This is the pressure tube round the battery of a vehicle that dives to 200 m. It must also survive a 30 bar test from outside, in salt water. We make 2,000 a year.

A closure plugs each end, and their shoulders stand 231 mm apart. From each shoulder the closure is 116.08 mm in diameter for 6.8 mm, then 114.92 mm to its end at 19 mm. The smaller part carries two O-rings of 2.5 mm cord in grooves 111 mm in diameter, the first 8.9 mm from the shoulder. Four M2.5 screws at 90 degrees, 4.5 mm from the shoulder, hold each joint; their heads are 4.5 mm across and 1.3 mm high and seat on the 116.08 mm step.

The cells reach 55.1 mm from the axis, and 3 mm thermal pads on them must be squeezed against your bore by about a quarter. The whole battery slides by hand through a 119.5 mm opening, so nothing may stand proud.

Buckling decides the wall. With 119 mm outside and 2.25 mm of 6061-T6, the 231 mm tube buckles at 2.42 E (t/D)^2.5 / [0.92 (L/D - 0.45 (t/D)^0.5)] = 4.9 MPa, or 49 bar against the 30 bar test, with D = 117 mm at mid-wall and E = 69 GPa. The 114.5 mm bore leaves 2.15 mm for each 3 mm pad, squeezed by a little over a quarter.

The tube is turned from drawn stock, both ends alike, and hard anodised. At the seals the bore is 115 mm, which squeezes the 2.5 mm cord to 2 mm.

The O-rings must pass the screw holes on their way in. They stand 116 mm over their grooves, so the first 7 mm are relieved to 116.2 mm and the hole edges can't cut them. That leaves 1.4 mm of wall, but water reaches both sides there, since the seals lie further in. The 4.7 mm holes let the screw heads sink below the skin and hold the tube in shear.

The part in CadQuery (millimetres):

```python
"""Battery canister."""

import cadquery as cq

HULL_D = 119
TUBE_BORE = 114.5
SEAT_D = 115
SPIGOT_L = 19
RELIEF_D, RELIEF_L = 116.2, 7  # wider than the O-rings, which pass the screw holes without touching
JOINT_SCREW = 4.5
JOINT_HOLE = 4.7
CANISTER_X = 41
TAIL_X = 272

HULL_R = HULL_D / 2


def seat(mouth, way):
    """The bore that a spigot seals in: a relief past the screw holes, then a lead-in of 20 degrees for the O-rings."""
    relief = [(RELIEF_D / 2 + 0.2, mouth), (RELIEF_D / 2, mouth + way * 0.5), (RELIEF_D / 2, mouth + way * RELIEF_L)]
    return relief + [(SEAT_D / 2, mouth + way * (RELIEF_L + 1.6)), (SEAT_D / 2, mouth + way * (SPIGOT_L + 1))]


length = TAIL_X - CANISTER_X

inside = [*seat(length, -1), (TUBE_BORE / 2, length - SPIGOT_L - 2), (TUBE_BORE / 2, SPIGOT_L + 2), *seat(0, 1)[::-1]]
outside = [(HULL_R - 0.3, 0), (HULL_R, 0.3), (HULL_R, length - 0.3), (HULL_R - 0.3, length)]
result = cq.Workplane("XZ").polyline([*outside, *inside]).close().revolve(360, (0, 0), (0, 1))

# each drill crosses the whole tube and makes two opposite screw holes
for plane in ("XZ", "YZ"):
    drills = (
        cq.Workplane(plane)
        .pushPoints([(0, JOINT_SCREW), (0, length - JOINT_SCREW)])
        .circle(JOINT_HOLE / 2)
        .extrude(HULL_D, both=True)
    )
    result = result.cut(drills)
```
